Between a shower door's round back edge and its fixed upright there is a gap that water must not pass. This strip closes it while the door stands shut and while it turns.

- The door's edge has a radius of 12 mm about the pivot and turns 90 degrees both ways.
- The upright has a hollow face of 16 mm radius about the same axis. Straight behind the pivot it has a slot: mouth 2.3 mm wide and 1.4 mm deep, then a pocket 4.2 mm wide and 2.3 mm deep. The hollow ends 6.8 mm to each side of the slot's middle, at the upright's flat front, which lies 14.5 mm from the axis.
- When the door is fully open its flat flank lies 12 mm from the axis, across the front of the upright.
- The door closes by a weak force, so the strip may drag with at most 100 N mm about the pivot, even dry.
- Height 1,980 mm; hot water and soap; 40,000 a year.

Drag is the hard part: a short lip standing straight out can jam when the rubber is dry. I fold the lip instead. From the foot it runs 7 mm sideways, then back another 7 mm to touch the door straight behind the pivot. That point is on the round back at every angle, so the bend stays the same through the swing.

The touching limb rises only 2.3 mm over 7 mm. It lies so flat that friction would have to exceed 7 / 2.3 = 3 to wedge it, and dry rubber is nearer 1. The lip is 0.8 mm thick and bent by 0.7 mm. I estimate 80 N mm of drag at most, to be tested.

The material is EPDM, which stands hot water and soap, extruded and cut to 1,980 mm. An arrow foot, 3.6 mm wide with a 2 mm neck, snaps into the slot.

CAD program (CadQuery, mm):

```python
"""Wiper."""

import math

import cadquery as cq

HEIGHT = 2000
WALL = 1.4
STILE_R = 12
JAMB_R = STILE_R + 4
BARB_NECK, BARB_W, BARB_L, WIPER_FOLD = 2, 3.6, 2, (-14, -7)  # the foot's neck, width and length, and where the lip folds
LIP_T, LIP_PRESS = 0.8, 0.7  # soft lips, and how far each is bent by what it seals on
BRACKET_T = 10
JAMB_H = HEIGHT - 2 * BRACKET_T


def lip(root, tip, thickness=LIP_T):
    """A thin lip between two centres; it seals by bending, with little force."""
    dx, dy = tip[0] - root[0], tip[1] - root[1]
    return (
        cq.Workplane("XY")
        .pushPoints([((root[0] + tip[0]) / 2, (root[1] + tip[1]) / 2)])
        .slot2D(math.hypot(dx, dy) + thickness, thickness, math.degrees(math.atan2(dy, dx)))
        .extrude(JAMB_H)
    )


def barb(x, y):
    """An arrow foot, which snaps into a slot of the jamb whose mouth lies at x, y."""
    back = x - WALL
    tip_w = BARB_W - 2 * BARB_L / math.tan(math.radians(60))
    half = [
        (back + WALL + 0.5, BARB_NECK / 2),
        (back, BARB_NECK / 2),
        (back, BARB_W / 2),
        (back - BARB_L, tip_w / 2),
    ]
    points = [(px, y + h) for px, h in half] + [(px, y - h) for px, h in reversed(half)]
    return cq.Workplane("XY").polyline(points).close().extrude(JAMB_H)


def wiper():
    """A folded lip whose tip lies straight behind the pivot, so that the stile bends it equally all through the swing.

    It lies long and flat on the stile, so that friction cannot wedge it against the jamb.
    """
    return (
        barb(-JAMB_R, 0)
        .union(lip((LIP_T / 2 - JAMB_R, 0), WIPER_FOLD))
        .union(lip(WIPER_FOLD, (LIP_PRESS - STILE_R - LIP_T / 2, 0)))
    )


result = wiper()
```
